This member closes the front or rear of a 300 mm square robot frame, 75 mm high. We need 100 a year.

Measure from its mid-height and its ends. Two side rails, 25 mm wide, butt against its inner face, centred 12.5 mm from each end. Each side rail has M6 threads in its end, 25 mm above and below mid-height. The screws have 10.5 mm heads, 3.3 mm high, and take a 4 mm key; nothing may stand proud of the outer face.

At the front, a wheel drive's plate bolts to each end face with two M6 screws, at mid-height and 25 mm above it, reaching 8 mm in. It sees up to 38 N m of tilt, shared with the side rail.

Panels above and a floor below fix with M6 along the middle of a 25 mm wide face, and a tail to the rear member's outer face, at places that change by order. Indoor use.

Fixings that move from order to order rule out drilled and tapped bar. A 25 x 75 T-slot extrusion in 6063 takes M6 nuts anywhere along its top, bottom and sides, and is sawn to 300 mm and anodised.

The slots also hide the side rails' screws. Their heads sit inside the slot, behind a 2.2 mm lip, and pull the side rail's end against the inner face. To turn them, I drill 5 mm holes right through the 25 mm thickness, 12.5 mm from each end and 25 mm above and below the middle. A 4 mm key passes; the head does not need to.

The wheel drive's screws use the extrusion's own 5 mm core holes, tapped M6 in the middle and upper cells at both ends. The thread stops at 9.6 mm because the upper key hole crosses that core from 10 mm on. That still holds the full 8 mm of screw.

The part in build123d (millimetres):

```python
"""Cross rail, centred on the origin: +x is up, y runs through its thickness and z along its length."""

from functools import cache
from build123d import *

CELL = 25
SLOT_W, LIP, SLOT_ROOM, SLOT_SIDE = 6.5, 2.2, 14.4, 1.7
CORE, CORE_HOLE, RAIL_WEB, RAIL_R, RAIL_BLEND = 8.6, 5, 1.8, 1.5, 0.4
GROOVES, GROOVE_W, GROOVE_H = (5.5, 9.2), 0.8, 0.3  # alignment lines beside each slot, left out on this rail
FRAME, FRAME_CELLS = 300, 3
RAIL_AT = (FRAME - CELL) / 2
MOUNT_TAP = 9.6
KEY_HOLE = 5


def cells(count):
    return [(k - (count - 1) / 2) * CELL for k in range(count)]


def both_sides(half):
    """An outline from its right half, mirrored about the y axis."""
    return [*half, *((-x, y) for x, y in reversed(half))]


def sketch_of(points, radius=0):
    with BuildSketch() as sketch:
        with BuildLine():
            Polyline(*points, close=True)
        make_face()
        if radius:
            fillet(sketch.vertices(), radius)
    return sketch.sketch


def discs(points, d, z=0):
    with BuildSketch() as sketch:
        with Locations(*points):
            Circle(d / 2)
    return Plane.XY.offset(z) * sketch.sketch


@cache
def rail_section(count, grooved):
    face, core, room = CELL / 2, CORE / 2, SLOT_ROOM / 2
    knee = face - LIP - SLOT_SIDE
    floor = room - (knee - core)
    neck = face - room - RAIL_WEB
    slot = sketch_of(both_sides([(SLOT_W / 2, face + 1), (SLOT_W / 2, face - LIP), (room, face - LIP), (room, knee), (floor, core)]))
    quarter = [(face - core, floor), (neck, floor + face - core - neck), (neck, face - LIP)]
    void = sketch_of(both_sides([*((x, -y) for x, y in reversed(quarter)), *quarter]))
    mouths = [Location((x, 0), turn) for x in cells(count) for turn in (0, 180)] + [Location((cells(count)[0], 0), 90), Location((cells(count)[-1], 0), -90)]
    with BuildSketch() as section:
        RectangleRounded(count * CELL, CELL, RAIL_R)
        square = section.vertices()
        with Locations(*mouths):
            add(slot, mode=Mode.SUBTRACT)
        with Locations(*((x, 0) for x in cells(count - 1))):
            add(void, mode=Mode.SUBTRACT)
        fillet([v for v in section.vertices() if all(v.distance_to(c) > 0.1 for c in square)], RAIL_BLEND)
        with Locations(*((x, 0) for x in cells(count))):
            Circle(CORE_HOLE / 2, mode=Mode.SUBTRACT)
        if grooved:
            groove = sketch_of([(-GROOVE_W, face + GROOVE_H), (0, face - GROOVE_H), (GROOVE_W, face + GROOVE_H)])
            with Locations(*(mouth * Pos(s * x, 0) for mouth in mouths for x in GROOVES for s in (-1, 1))):
                add(groove, mode=Mode.SUBTRACT)
    return section.sketch


JOINT_CELLS = [(x, 0) for x in cells(FRAME_CELLS)[::2]]  # the outer cells take the frame's end screws
MOUNT_CELLS = [(x, 0) for x in cells(FRAME_CELLS)[1:]]  # the upper cells take the actuator plates

with BuildPart() as rail:
    extrude(rail_section(FRAME_CELLS, False), FRAME / 2, both=True)
    for s in (-1, 1):
        extrude(discs(MOUNT_CELLS, 6, s * FRAME / 2), -s * MOUNT_TAP, mode=Mode.SUBTRACT)
        with Locations(*((x, 0, s * RAIL_AT) for x, _ in JOINT_CELLS)):
            Cylinder(KEY_HOLE / 2, CELL, rotation=(90, 0, 0), mode=Mode.SUBTRACT)

result = rail.part
```
